Design the floor board of a three-bay hallway wardrobe. x is measured from its middle, y from its front edge, in mm.
- It fits between two sides 1460 apart and 424 deep. They bring 34 mm connector bolts for 15 × 12 cams (left y 69 and 323, right 101 and 355) and 8 mm dowels, 20 long (left 37 and 291, right 133 and 387).
- Two uprights, 16 thick, stand on it at x ±246, each with 900 N. Their lower ends have dowel holes at y 133 and 291 and screw pilots at 69 and 355.
- Two rails carry it from below at y 35 and 389, dowelled at x −492, 0 and 492.
- Three tilting fronts have hinge plates at y 37, at x −160, 0 and 160 from each bay's middle (−492, 0, 492). Each has two screws 32 apart, and takes 190 N rearward and 40 N upward.
- Boards over 1,250 long get only 118° pointed drills.
- 2,000 a year.

The board is 16 mm faced MDF, 1460 × 424 mm, sawn and drilled in a jig. The uprights stand across both rails, so their load goes to the floor without bending it much.

The cams are the difficulty. Each needs a bore 12.5 mm deep, but a 15.5 mm drill with a 118° point reaches 4.7 mm further, to 17.2 mm, and would come out below. I let the cam sit on the cone and drill a 6 mm hole through for the point. The bores open upward, so the cams can be turned from inside the cabinet. Their centres are 34.25 mm from the ends, so that a 15 mm cam bears on the near wall of its wider bore.

Screws for the uprights come from below, countersunk, and lie clear of the rails. The 18 hinge-plate pilots are 13 mm deep and leave 3 mm.

The model, in FreeCAD:

```python
"""Bottom."""

import math

import FreeCAD as App
import Part
from FreeCAD import Vector

T = 16
BAY, D = 476, 424  # clear width of a column, depth of the uprights
PITCH = BAY + T
INSIDE = 3 * PITCH - T
PLINTH_SET = 27
UPRIGHTS_X = [k * PITCH for k in (-1.5, -0.5, 0.5, 1.5)]
PLINTHS_Y = (PLINTH_SET + T / 2, D - PLINTH_SET - T / 2)
CAM_D = 15
CAM_IN = 34
JIG_CAM_BORE = (15.5, 12.5)
DRILL_POINT = 118
POINT_RELIEF = 6
BOLT_BORE = (8, 28)
DOWEL_FACE, DOWEL_EDGE = (8, 10.5), (8, 21.5)  # 8 x 30 dowel
PILOT = (2.5, 13)
CLEAR = 4.5
SINK = 8
CAMS_Y = {1: (69, 323), -1: (101, 355)}
DOWELS_Y = {1: (37, 291), -1: (133, 387)}
END_SCREWS_Y, END_DOWELS_Y = (69, 355), (133, 291)
PLINTH_DOWELS_X = (-PITCH, 0, PITCH)
PLATE_Y = 37
PLATE_SCREWS = (-16, 16)
FLAP_HINGES = (-160, 0, 160)

TOP = T / 2
UNDERSIDE = -T / 2
UP, DOWN = Vector(0, 0, 1), Vector(0, 0, -1)


def bore(size, place, direction):
    """A drilled hole of the given diameter and depth."""
    diameter, depth = size
    return Part.makeCylinder(diameter / 2, depth, place, direction)


def countersunk(diameter, sink, angle, place, direction):
    """A through hole and the cone at its mouth."""
    height = sink / 2 / math.tan(math.radians(angle / 2))
    return [
        bore((diameter, 2 * T), place, direction),
        Part.makeCone(sink / 2, 0, height, place, direction),
    ]


def cam_centre(size):
    """From the board's edge; the cam bears on the wall of its bore that is nearest it."""
    return CAM_IN + (size[0] - CAM_D) / 2


def cam_ends(board, length, size):
    """Both ends of a level board: cams from the top face, bolts and dowels from the edge. Gives the board and the cams' places."""
    seats = [(face * (cam_centre(size) - length / 2), y) for face in (1, -1) for y in CAMS_Y[face]]
    holes = [bore(size, Vector(x, y, TOP), DOWN) for x, y in seats]
    for face in (1, -1):
        end, inward = -face * length / 2, Vector(face, 0, 0)
        holes += [bore(BOLT_BORE, Vector(end, y, 0), inward) for y in CAMS_Y[face]]
        holes += [bore(DOWEL_EDGE, Vector(end, y, 0), inward) for y in DOWELS_Y[face]]
    return board.cut(holes), seats


bottom = Part.makeBox(INSIDE, D, T, Vector(-INSIDE / 2, 0, -T / 2))
bottom, seats = cam_ends(bottom, INSIDE, JIG_CAM_BORE)

holes = []
# each cam sits on the cone that the jig's drill leaves, and a small hole clears the drill's point
for x, y in seats:
    holes += countersunk(POINT_RELIEF, JIG_CAM_BORE[0], DRILL_POINT, Vector(x, y, TOP - JIG_CAM_BORE[1]), DOWN)
for x in UPRIGHTS_X[1:3]:
    for y in END_SCREWS_Y:
        holes += countersunk(CLEAR, SINK, 90, Vector(x, y, UNDERSIDE), UP)
    for y in END_DOWELS_Y:
        holes.append(bore(DOWEL_FACE, Vector(x, y, TOP), DOWN))
for x in PLINTH_DOWELS_X:
    for y in PLINTHS_Y:
        holes.append(bore(DOWEL_FACE, Vector(x, y, UNDERSIDE), UP))
for k in (-1, 0, 1):
    for h in FLAP_HINGES:
        for s in PLATE_SCREWS:
            holes.append(bore(PILOT, Vector(k * PITCH + h + s, PLATE_Y, TOP), DOWN))

result = bottom.cut(holes).removeSplitter()
Part.show(result)
```
